1,500 of these pinions a year will each drive the first wheel of the gearbox that rolls a robot's forearm: module 1, 84 teeth, thinned by 0.02 mm, on a parallel axis 51 mm away and 46 to 58 mm from the motor's flange face. The pinion goes on a 14 mm motor shaft that ends 28 mm from that face and has a 5 mm key, 2 mm proud, and an M4 thread in its end, and it must enter with the motor through a 28 mm hole that runs from 4 to 44 mm. Round the shaft, the motor's pilot stands 3.5 mm off the flange face, and the pinion must stay clear of it. It passes 4.6 N·m at the peak and 4,200 rpm in an oil bath, with 0.09 mm of backlash in the mesh.

The wheel begins 18 mm beyond the shaft's end, so the pinion has to reach out to it. The 51 mm distance gives 102 − 84 = 18 teeth, 20 mm across the tips. They run from 45 to 59 mm, 1 mm past the wheel on both sides.

A 24 mm hub fits the 28 mm hole with 2 mm all round and leaves 2.7 mm over the keyway. It closes with a 4 mm floor on the shaft's end. Beyond it a 15 mm neck carries the teeth and stays under their 15.5 mm root circle, which gives the hob and the grinding wheel their run-out if they are no more than 40 mm across: the neck is 13 mm long, and a usual 50 mm hob would cut into the hub. At the peak the teeth push with 4.6 N·m / 9 mm = 510 N, which bends the neck at roughly 35 MPa. One M4 screw through the middle draws the pinion against the shaft's end, and the key carries the torque.

A keyway that stops at 24 mm against solid metal, 4 mm short of the floor, gives a slotting tool no run-out. So the bore has a groove 19.5 mm across from 24 to 28 mm, which clears the keyway's corners, 19.3 mm across, and leaves 2.25 mm of hub round it.

The teeth see about 140 MPa at the root. 16MnCr5, hobbed, case-hardened and ground in bore and flanks, gives them a hard, accurate surface for 4,200 rpm. Thinning by 0.07 mm sets the backlash.

The model, in CadQuery:

```python
"""J4 pinion."""

import math
import cadquery as cq


def polar(r, degrees):
    return r * math.cos(math.radians(degrees)), r * math.sin(math.radians(degrees))


LEAD_IN = 0.5
EASY = 0.07  # the thinning of a gear that a motor's or a reducer's pilot locates: its mesh has 0.09 modules of backlash, the others 0.04
KEY_PROUD = {4: 1.5, 5: 2, 6: 2.5, 8: 3}

# J4
shaft, shaft_long, key = 14, 28, 5
module, count = 1, 18
start, teeth_start, end = 4, 45, 59
bore_end = shaft_long - 4
backlash = round(module * EASY, 3)


def spun():
    """The turned blank; edges that look into a neck, and those of screw holes, stay square."""
    outside, neck, tip = 24 / 2, 15 / 2, module * (count + 2) / 2
    bore, groove, screw_hole = shaft / 2, 19.5 / 2, 4.5 / 2
    profile = [
        (outside - LEAD_IN, start), (outside, start + LEAD_IN),
        (outside, 32), (neck, 32),
        (neck, teeth_start), (tip, teeth_start),
        (tip, end - LEAD_IN), (tip - LEAD_IN, end),
        (screw_hole, end), (screw_hole, shaft_long),
        (groove, shaft_long), (groove, bore_end),  # the keyway's slotting tool runs out into the groove
        (bore + LEAD_IN, bore_end), (bore, bore_end - LEAD_IN),
        (bore, start + LEAD_IN), (bore + LEAD_IN, start),
    ]
    return cq.Workplane("XZ").polyline(profile).close().revolve(360, (0, 0, 0), (0, 1, 0))


def half_tooth(module, count, r, thinner):
    """Half the angle that a 20 degree involute tooth takes at a radius."""
    pitch_r = module * count / 2
    pitch_roll, roll = (math.acos(min(1, pitch_r * math.cos(math.radians(20)) / at)) for at in (pitch_r, r))
    return math.degrees((math.pi * module / 2 - thinner) / 2 / pitch_r + math.tan(pitch_roll) - pitch_roll - math.tan(roll) + roll)


def tooth_gaps():
    """Involute gaps; a tooth stands on +x."""
    pitch_r, step = module * count / 2, 360 / count
    root = pitch_r - 1.25 * module
    foot = max(pitch_r * math.cos(math.radians(20)), pitch_r - module)
    top = pitch_r + 1.05 * module

    def flank(middle, s):
        points = []
        for r in (root, foot, pitch_r + 0.1 * module, top):
            half = half_tooth(module, count, r, backlash)
            if r == root:
                half += math.degrees(0.15 * module / r)
            points.append(polar(r, middle + s * half))
        return points

    gaps = cq.Workplane("XY", origin=(0, 0, teeth_start)).circle(top + module).moveTo(*flank(0, -1)[0])
    for k in range(count):
        up, down = flank(k * step, -1), flank(k * step, 1)[::-1]
        if k > 0:
            gaps = gaps.lineTo(*up[0])
        gaps = (
            gaps.lineTo(*up[1])
            .threePointArc(up[2], up[3])
            .lineTo(*down[0])
            .threePointArc(down[1], down[2])
            .lineTo(*down[3])
        )
    return gaps.close().extrude(end - teeth_start)


keyway_top = shaft / 2 + KEY_PROUD[key] + 0.3
keyway = cq.Workplane("XY", origin=(0, 0, start)).box(keyway_top, key, bore_end - start, centered=(False, True, False))

result = spun().cut(tooth_gaps()).cut(keyway)
```
